- Carrier for a motor driver board and a GPS receiver, above the battery tunnel of a small drone.
- Datum: body centreline, y aft, z up. The battery's top is at z 51.1 and slides along y beneath.
- Support posts end at z 51.3 at (±21.4, -7) and (±21.2, 39), and at z 41 at (4.2, -32.2). All take 1.7 mm screws from above.
- Driver board: 38 x 66 mm, centred at y 33, holes at (±15.5, 3.5 and 62.5), underside at z 55.8.
- GPS: 28 mm square, 7 g, centred at y -16, holes at (11.5, -27.5) and (-11.5, -4.5), underside at z 55.8. A 17 x 26 mm copper foil must lie below it.
- Two motor lead bundles, 4.6 x 2 mm, need holding at (±19.5, -32.5).
- Rotors shake it at 105 to 158 Hz; the boxed craft may fall 1 m.
- 50,000 a year.

Only 0.2 mm separates the battery from the support plane, so nothing may hang below the plate over the tunnel. I use a flat ABS moulding, 1.1 mm thick, with its board posts and two 1 mm high stiffening ribs on top.

Four ears reach the side posts. They alone would leave the GPS on a 23 mm overhang, free to shake. A fifth fixing ahead of it cures that: a 5.8 mm well goes down to the low post at z 41 and takes the screw inside.

Board posts rise 3.4 mm, which leaves room for parts under the boards. Large windows beneath the driver board save about 2 g. Another, 14 x 22 mm, lies under the GPS, and the foil covers it with a margin all round to stick to.

At the front corners, open forks take the sleeves of the motor leads, which are glued in, so a tug does not reach the plugs. The 8 mm deep pad round the fifth screw runs right across the front, from x -14 to 14, and gives both forks the same 5.4 mm root, which a downward tug of about 8 N bends to ABS's yield at 40 MPa. A short pad, round the screw alone, would leave the fork at x -19.5 on a neck 2.2 mm wide, 7 mm from the sleeve, and 2.6 N would bend that to yield.

The part in CadQuery (millimetres):

```python
"""Deck. The tunnel's roof, which carries the driver board and the GPS"""

import math
import cadquery as cq

WALL = 1.1
DRAFT = 1.0
PIN_DRAFT = 0.6
TAIL_Y = 70
PILOT_D, CLEAR_D, BOSS_D, WELL_D, WELL_OUTER_D = 1.36, 2, 3.8, 3.7, 5.8
PACK_HALF = 18
PACK_FRONT = -12
DECK_Z = 51.3
BOARD_Z = 55.8
DECK_SCREWS, DECK_EAR_D = [(21.4, -7), (21.2, 39)], 4.6
DECK_NOSE_SCREW, DECK_FOOT_Z = (4.2, -32.2), 41  # ahead of the GPS, a well of the deck stands on a post of the frame
DRIVER_Y = 33
DRIVER_HOLES = (15.5, 29.5)
GPS_Y = -16
GPS_HOLES = (11.5, 11.5)
GPS_SHIELD = (17, 26, 0.05)
SLEEVE = (4.6, 2, 4)
FRONT_CLIP = (19.5, -32.5)


def lean(height, degrees):
    return abs(height) * math.tan(math.radians(degrees))


def symmetric(half):
    """A closed outline from its +x half, which runs toward +y."""
    return [*half, *((-x, y) for x, y in reversed(half))]


def pairs(*points):
    return [(side * x, y) for x, y in points for side in (1, -1)]


def corners(holes, y):
    return pairs((holes[0], y - holes[1]), (holes[0], y + holes[1]))


def diagonal(holes, y):
    return [(holes[0], y - holes[1]), (-holes[0], y + holes[1])]


def level(z):
    return cq.Workplane("XY", origin=(0, 0, z))


def rounded(points, width, depth, radius):
    """Rectangles with rounded corners, as thick as the deck."""
    return level(DECK_Z).pushPoints(points).rect(width, depth).extrude(WALL).edges("|Z").fillet(radius)


def post(at, d, z0, z1, draft):
    """A round post or core pin of diameter d at z0, narrowing toward z1."""
    way = math.copysign(1, z1 - z0)
    return cq.Solid.makeCone(
        d / 2, d / 2 - lean(z1 - z0, draft), abs(z1 - z0), cq.Vector(at[0], at[1], z0), cq.Vector(0, 0, way)
    )


def pilot(at, mouth, end, lead=0.2):
    """A cored hole with a lead-in at its mouth, which is its upper end."""
    r = PILOT_D / 2
    return (
        cq.Workplane("XZ")
        .polyline([
            (0, mouth + 0.1),
            (r + lead + 0.1, mouth + 0.1),
            (r, mouth - lead),
            (r - lean(end - mouth, PIN_DRAFT), end),
            (0, end),
        ])
        .close()
        .revolve(360, (0, 0, 0), (0, 1, 0))
        .translate((at[0], at[1], 0))
    )


def deck_posts():
    return [*corners(DRIVER_HOLES, DRIVER_Y), *diagonal(GPS_HOLES, GPS_Y)]


half, top = PACK_HALF + 1.7, DECK_Z + WALL

deck = (
    level(DECK_Z)
    .polyline(symmetric([(14, GPS_Y - 14), (14, PACK_FRONT - 1.5), (half, PACK_FRONT - 1.5), (half, TAIL_Y - 3)]))
    .close()
    .extrude(WALL)
)
for x, y in DECK_SCREWS:
    deck = deck.union(level(DECK_Z).center(0, y).slot2D(2 * x + DECK_EAR_D, DECK_EAR_D).extrude(WALL))

deck = (
    deck
    # right across the front, as the root of both forks
    .union(rounded([(0, DECK_NOSE_SCREW[1] + 0.8)], 28, 8, 2))
    .cut(level(DECK_Z).pushPoints(pairs(*DECK_SCREWS)).circle(CLEAR_D / 2).extrude(WALL))
    .union(rounded(pairs((FRONT_CLIP[0] - 1.5, FRONT_CLIP[1] + 1.6)), 10.6, 5.4, 1))
    .cut(rounded(pairs((FRONT_CLIP[0], FRONT_CLIP[1] - 1)), SLEEVE[0] + 0.06, SLEEVE[1] + 2.06, 0.9))
    .cut(rounded([(0, 19), (0, 46)], 32, 24, 3))
    .cut(rounded([(0, 58)], 24, 12, 3))
    .cut(rounded([(0, GPS_Y)], GPS_SHIELD[0] - 3, GPS_SHIELD[1] - 4, 2))
)

for at in deck_posts():
    deck = deck.union(post(at, BOSS_D, BOARD_Z, top - 0.2, -DRAFT))

# stiffening ribs along both sides
deck = deck.union(level(top - 0.2).pushPoints(pairs((half - 0.9, DRIVER_Y))).rect(1, 52).extrude(1.2, taper=0.5))
deck = deck.union(post(DECK_NOSE_SCREW, WELL_OUTER_D, DECK_FOOT_Z, DECK_Z, -PIN_DRAFT))

for at in deck_posts():
    deck = deck.cut(pilot(at, BOARD_Z, DECK_Z - 0.2))

# the room for the nose screw's head and the driver, and its clearance hole
seat = DECK_FOOT_Z + WALL
deck = deck.cut(post(DECK_NOSE_SCREW, WELL_D, seat, top + 0.1, -PIN_DRAFT))
deck = deck.cut(level(seat - 2.5).center(*DECK_NOSE_SCREW).circle(CLEAR_D / 2).extrude(3))

result = deck
```
